- Visible link between a robot's elbow, Ø75 outside, and its wrist housing, Ø80. The two end faces are 269 mm apart.
- Each end receives a spigot, Ø67.9 × 28, that is bonded for good. Measured from the end face:
  - a Ø4 pin at 5.5 mm stands out to radius 35.5 and sets the angle; both pins lie in one line
  - epoxy fills a bed from 3 to 20 mm
  - a springy ring of 1.6 mm wire at 23 mm opens to Ø69.6 once home
- Wires run through the middle.
- Bending up to 170 N m, from a sideways shove at the tool.
- Workshop air with spatter. 600 a year.

The outside has to meet two diameters, so drawn 6061 tube is turned to a plain taper from Ø75 to Ø80 and painted.

The bore is Ø67, opened to Ø68 for 29 mm at each end as a seat for the spigots. A 1 mm lead-in squeezes the wire ring shut as a spigot enters. At 23 mm the ring springs into a groove 1.8 mm wide and Ø69.6, and locks the joint while the epoxy cures and after.

A keyway 4.1 mm wide and 8 mm long at each end takes the pin. Both are cut in one line, so elbow and wrist cannot be bonded out of angle. Beside the keyway at the elbow 1.3 mm of wall remains, for a short length.

The corners of the keyway's floor are rounded to 1 mm and no more. That leaves 4.0 mm of width at radius 35.5, where the pin ends, and the Ø4 pin with its chamfered edge passes with 0.05 mm a side. Corners of 1.6 mm would leave only 3.55 mm there, and even the chamfered pin would foul them by about 0.06 mm a side.

The weakest full section is the ring groove at the thin end: 170 N m / 11,600 mm³ = 15 MPa. That is small for 6061-T6, so the grooves cost no useful strength.

The model, in FreeCAD:

```python
"""Forearm tube."""

import math
import FreeCAD as App
import Part
from FreeCAD import Vector

FOREARM_L = 395
SMALL_R, SMALL_PORT = 40, 48  # the wrist housing: its radius, and its port's distance from the joint's axis
ELBOW_L = 78
ELBOW_D = 75
FOREARM_TUBE_L = FOREARM_L - ELBOW_L - SMALL_PORT
FOREARM_BORE = 67
FOREARM_SEAT = 68
FOREARM_SPIGOT_L = 28
KEYWAY = (4.1, 2.2, 8)
LOCK_RING_Z = 23
LOCK_WIRE = 1.6
LOCK_GROOVE = 1.8


def chamfered(corners):
    """The points of a closed outline; a third number at a corner is its chamfer."""
    points = []
    for k, corner in enumerate(corners):
        if len(corner) == 2:
            points.append(tuple(corner))
            continue
        for other in (corners[k - 1], corners[(k + 1) % len(corners)]):
            share = corner[2] / math.dist(corner[:2], other[:2])
            points.append(tuple(a + (b - a) * share for a, b in zip(corner[:2], other[:2])))
    return points


def section(corners):
    """Half a section (r, z) in the XZ plane, to be revolved."""
    points = [Vector(r, 0, z) for r, z in chamfered(corners)]
    return Part.Face(Part.makePolygon(points + points[:1]))


def tube_seat(bore, seat, depth, lead_in):
    """One end of a link tube's inside, from the end face inward."""
    return [(seat / 2 + lead_in, 0), (seat / 2, lead_in), (seat / 2, depth + 1), (bore / 2, depth + 2)]


FOREARM_GROOVES = [FOREARM_TUBE_L - LOCK_RING_Z, LOCK_RING_Z]


def keyway(z):
    width, depth, length = KEYWAY
    way = Part.makeBox(8, width, length, Vector(FOREARM_SEAT / 2 + depth - 8, -width / 2, z))
    upright = [e for e in way.Edges if e.BoundBox.ZLength > length / 2]
    return way.makeFillet(1, upright)  # larger corners would foul the pin's end


def forearm_tube_outline():
    seat = tube_seat(FOREARM_BORE, FOREARM_SEAT, FOREARM_SPIGOT_L, 1)  # the lead-in closes the lock ring
    return [(ELBOW_D / 2, 0, 0.3), (SMALL_R, FOREARM_TUBE_L, 0.3), *[(r, FOREARM_TUBE_L - z) for r, z in seat], *reversed(seat)]


tube = section(forearm_tube_outline()).revolve(Vector(0, 0, 0), Vector(0, 0, 1), 360)
for z in FOREARM_GROOVES:
    tube = tube.cut(Part.makeCylinder((FOREARM_SEAT + LOCK_WIRE) / 2, LOCK_GROOVE, Vector(0, 0, z - LOCK_GROOVE / 2)))
for z in (0, FOREARM_TUBE_L - KEYWAY[2]):
    tube = tube.cut(keyway(z))

result = tube
Part.show(result)
```
